This plate joins four grippers and their equipment to a robot wrist; two are needed a year, each under 4 kg. From the wrist centre (x right, z up, mm), the spacer behind has a 16 pilot with central M5, six M8 on a 100 circle starting on x, and an 8 dowel at z 50; disc grippers use M8 and 12 sleeves at (±74.6, −128.3) and (±135.4, −67.5), each bending the plate by 32 N·m at the spacer's 125 rim. A block uses M5 at (−17.5, −148), (17.5, −162) and 6 dowels mirrored; a bracket M5 at x 0, ±40 and 4 dowels at ±20, z 271.5; valves M4 at (±28, 135), (±28, 172); a sensor box M4 at (133, −13), (108.7, 77.8); a cable elbow a 30 hole at (32, 222) and M4 at (6, 240), (58, 204); a tube channel M4 in the left edge at (−156.5, −19.7), (−133.5, 66.3), (−110.4, 152.3).

Mass and the many threads lead to 12 mm aluminium 6061-T6, milled from flat plate. It weighs about 3.3 kg; the same shape in steel would be over 9 kg.

Strength is not critical. A strip only 80 mm wide has a section modulus of 80 × 12² / 6 = 1,920 mm³, so 32 N·m gives 17 MPa. The thickness also gives the M8 threads about 8.8 mm beyond the sleeve seats, and takes the channel's M4 threads in the middle of the edge.

The outline is a kite, 346 mm at its widest. Its lower slanted edges lie 180 mm from the wrist centre, under the disc grippers. The upper edges lean in by 15° toward the bracket.

Two pockets, 6 mm deep in the back, save about 0.25 kg. They stop short of the spacer and the threaded holes, which keep the full thickness, and their 11 mm corners suit a stock end mill. A 46 × 40 mm window lies near the narrow end.

The part in CadQuery (millimetres):

```python
"""Main plate."""

from math import cos, radians, sin, sqrt, tan
import cadquery as cq

THREAD = {4: (0.7, 3.3)}
CLEAR = {4: 4.5, 5: 5.5, 8: 9}
LEAD = 0.3  # lead-in chamfer of seats
PRESS = 0.02  # a dowel's fast hole is so much smaller
SEAT_FLOOR = 0.2  # room under a centring sleeve
PLATE_T, PLATE_TOP, PLATE_BOTTOM = 12, 277, -171
PLATE_TOP_HALF, PLATE_SLOPE = 77, 15
PLATE_REACH = 180  # from the flange centre to the edges under the large grippers
WINDOW_AT, WINDOW_W, WINDOW_H, WINDOW_R = (-19, 210), 46, 40, 6
RELIEF, RELIEF_DEPTH, RELIEF_R = ((14, 120), (86, 120), (122, -16), (72, -16), (72, 30), (30, 72), (14, 72)), 6, 11  # pockets in the back
CONDUIT_AT, CONDUIT_HOLE, CONDUIT_SCREWS = (32, 222), 30, ((-26, 18), (26, -18))
FLANGE_PCD = 100
FLANGE_DOWEL = 8
PILOT_D = 16
PILOT_H = 3
BLOCK_H = 32
BLOCK_PIN = 6
BLOCK_HOLE_X, BLOCK_HOLE_Z = 17.5, 7
CHANNEL_FROM = 44
CHANNEL_SCREWS, CHANNEL_THREAD = (20, 109, 198), 8.5  # its outer leg laps over the plate's edge and is screwed there


class L:  # large gripper
    mount, mount_x, mount_z, sleeve = 8, 43, 35.5, (12, 6)


LARGE_ANGLE, LARGE_BASE, LARGE_OFFSET = 45, 108, 5  # off straight down; base face from the flange centre; sideways
BRACKET_T = 11
BRACKET_SCREWS, BRACKET_DOWELS, BRACKET_DOWEL = (-40, 0, 40), (-20, 20), 4
VALVE_Z = 127
VALVE_SCREW_X, VALVE_SCREW_Z = 28, (8, 45)
BOX_FROM = 67
BOX_W = 38
BOX_IN = 2
BOX_FIRST = 9.5
BOX_PITCH = 23.5
BOX_ROWS = 5


def turned(x, z, angle):
    """A point (x, z) turned about the Y axis."""
    a = radians(angle)
    return x * cos(a) + z * sin(a), z * cos(a) - x * sin(a)


SIDES = (-1, 1)
LARGE_MOUNTS = [
    turned(side * L.mount_x - s * LARGE_OFFSET, LARGE_BASE + L.mount_z, s * (180 - LARGE_ANGLE))
    for s in SIDES
    for side in SIDES
]
CORNER_Z = (PLATE_TOP_HALF + PLATE_TOP * tan(radians(PLATE_SLOPE)) - PLATE_REACH * sqrt(2)) / (1 + tan(radians(PLATE_SLOPE)))
CORNER_X = PLATE_REACH * sqrt(2) + CORNER_Z
BLOCK_Z = PLATE_BOTTOM + BLOCK_H / 2
BRACKET_Z = PLATE_TOP - BRACKET_T / 2
BLOCK_SCREWS = [(-BLOCK_HOLE_X, BLOCK_HOLE_Z), (BLOCK_HOLE_X, -BLOCK_HOLE_Z)]
BOX_SCREWS = []
for row_z in (BOX_FIRST, BOX_FIRST + (BOX_ROWS - 1) * BOX_PITCH):
    dx, dz = turned(-BOX_IN - BOX_W / 2, BOX_FROM + row_z, -PLATE_SLOPE)
    BOX_SCREWS.append((CORNER_X + dx, CORNER_Z + dz))


def tapped(d, depth):
    """A blind tapped hole with the drill's cone, going down from the origin."""
    pitch, core = THREAD[d]
    drilled = round(depth + 2.5 * pitch, 1)
    return (
        cq.Workplane("XZ")
        .polyline([
            (0, 0),
            (d / 2, 0),
            (d / 2, -depth),
            (core / 2, -depth),
            (core / 2, -drilled),
            (0, -drilled - core / 2 / tan(radians(59))),
        ])
        .close()
        .revolve(360, (0, 0, 0), (0, 1, 0))
        .val()
    )


# Outline, window and pockets
right = [(PLATE_REACH * sqrt(2) + PLATE_BOTTOM, PLATE_BOTTOM), (CORNER_X, CORNER_Z), (PLATE_TOP_HALF, PLATE_TOP)]
window = (
    cq.Workplane("XZ", origin=(WINDOW_AT[0], 0, WINDOW_AT[1]))
    .rect(WINDOW_W, WINDOW_H)
    .extrude(-PLATE_T)
    .edges("|Y")
    .fillet(WINDOW_R)
)
pocket = (
    cq.Workplane("XZ", origin=(0, PLATE_T, 0))
    .polyline(RELIEF)
    .close()
    .extrude(RELIEF_DEPTH)
    .edges("|Y")
    .fillet(RELIEF_R)
)
plate = (
    cq.Workplane("XZ")
    .polyline(right + [(-x, z) for x, z in reversed(right)])
    .close()
    .extrude(-PLATE_T)
    .edges("|Y")
    .fillet(2)
    .cut(window)
    .cut(pocket)
    .cut(pocket.mirror("YZ"))
)

# Holes from the front
front = cq.Workplane("XZ")
plate = (
    plate.copyWorkplane(front)
    .pushPoints([CONDUIT_AT])
    .cskHole(CONDUIT_HOLE, CONDUIT_HOLE + 2, 90)
    .polarArray(FLANGE_PCD / 2, 0, 360, 6)
    .hole(CLEAR[8])
    .pushPoints([(0, 0)])
    .cboreHole(CLEAR[5], 9.5, 5.4)
    .pushPoints(LARGE_MOUNTS)
    .cskHole(L.sleeve[0], L.sleeve[0] + 2 * LEAD, 90, depth=L.sleeve[1] / 2 + SEAT_FLOOR)
    .pushPoints(LARGE_MOUNTS)
    .hole(L.mount)
    .pushPoints([(x, BLOCK_Z + z) for x, z in BLOCK_SCREWS])
    .hole(5)
    .pushPoints([(-x, BLOCK_Z + z) for x, z in BLOCK_SCREWS])
    .cskHole(BLOCK_PIN - PRESS, BLOCK_PIN - PRESS + 2 * LEAD, 90)
    .pushPoints(BOX_SCREWS)
    .hole(4)
    .pushPoints([(s * VALVE_SCREW_X, VALVE_Z + z) for s in SIDES for z in VALVE_SCREW_Z])
    .hole(CLEAR[4])
    .pushPoints([(x, BRACKET_Z) for x in BRACKET_SCREWS])
    .hole(CLEAR[5])
    .pushPoints([(x, BRACKET_Z) for x in BRACKET_DOWELS])
    .cskHole(BRACKET_DOWEL - PRESS, BRACKET_DOWEL - PRESS + 2 * LEAD, 90)
)

# Holes from the back, with points as (z, x)
back = cq.Workplane("ZX", origin=(0, PLATE_T, 0))
conduit_thread = tapped(4, 8.2)
plate = (
    plate.copyWorkplane(back)
    .pushPoints([(FLANGE_PCD / 2, 0)])
    .cskHole(FLANGE_DOWEL, FLANGE_DOWEL + 2 * LEAD, 90)
    .pushPoints([(CONDUIT_AT[1] + z, CONDUIT_AT[0] + x) for x, z in CONDUIT_SCREWS])
    .cutEach(lambda loc: conduit_thread.moved(loc), True)
)
pilot_floor = PLATE_T - PILOT_H - SEAT_FLOOR
pilot = (
    cq.Workplane("XY")
    .polyline([
        (0, PLATE_T),
        (PILOT_D / 2 + 0.5, PLATE_T),
        (PILOT_D / 2, PLATE_T - 0.5),
        (PILOT_D / 2, pilot_floor),
        (0, pilot_floor),
    ])
    .close()
    .revolve(360, (0, 0, 0), (0, 1, 0))
)
plate = plate.cut(pilot)

# Threads for the channel in the left edge, with x up along the edge
slope = radians(PLATE_SLOPE)
left_edge = cq.Workplane(
    cq.Plane(
        origin=(-CORNER_X, PLATE_T / 2, CORNER_Z),
        xDir=(sin(slope), 0, cos(slope)),
        normal=(-cos(slope), 0, sin(slope)),
    )
)
channel_thread = tapped(4, CHANNEL_THREAD)
plate = (
    plate.copyWorkplane(left_edge)
    .pushPoints([(CHANNEL_FROM + z, 0) for z in CHANNEL_SCREWS])
    .cutEach(lambda loc: channel_thread.moved(loc), True)
)

result = plate
```
